- Job: hold an inductive switch that tells a vertical axis where its lower end is.
- Switch: M8 x 1 thread, about 33 mm long, with a lock nut. Its face must stand 1.5 mm from the target.
- Target: the flank of a steel guide block that passes vertically. It lies 18 mm to the left of the slot line of a fixed post, and 4.6 to 30 mm out from the post's face.
- Post: flat face with a vertical 8 mm slot for M5 nuts. The switching height must be adjustable on the machine.
- Room: a moving plate passes 10 mm left of the slot line, from 30 mm out; a moving arm crosses 45 mm out from the face.
- Load: only the switch and its cable, but the setting must not shift.
- 50 a year, indoors.

One small block of 6061 on the post's slot does it: loosen two screws, slide, tighten.

It is 18 mm wide, so its left side stands 9 mm from the slot line, inside the 10 mm limit. It reaches 24 mm out, below both the plate and the arm.

The switch's thread runs across the full 18 mm width, 16 mm out from the post, near the middle of the target's flank. The switch sticks out 7.5 mm on the left to leave its 1.5 mm gap; the lock nut sits on the right, where there is room.

Two M5 screws, 26 mm apart, keep the block from turning. They pass above and below the switch in a height of 44 mm. Their heads lie in 10 mm deep counterbores, so nothing stands out toward the arm.

The model, in CadQuery:

```python
"""Switch holder. The switch looks along -x at the flank of the guide block; x = 0 is the post's slot line and y = 0 its face."""

import cadquery as cq

BOTH = (-1, 1)
CLEAR = {3: 3.4, 4: 4.5, 5: 5.5, 6: 6.6, 8: 9, 10: 11}
COUNTERBORE = {3: 6.5, 4: 8, 5: 10, 6: 11, 8: 14}
HOME_Y = 16
HOME_HOLDER = (18, 24, 44)
HOME_SCREWS = 13

HOME_SPOTS = [(0, s * HOME_SCREWS) for s in BOTH]

wide, deep, high = HOME_HOLDER
holder = (
    cq.Workplane("XY")
    .box(wide, deep, high, centered=(True, False, True))
    .faces(">Y")
    .workplane(origin=(0, deep, 0))
    .pushPoints(HOME_SPOTS)
    .cboreHole(CLEAR[5], COUNTERBORE[5], 10)
    .faces("<X")
    .workplane(origin=(-wide / 2, HOME_Y, 0))
    .hole(8)
)

result = holder
```
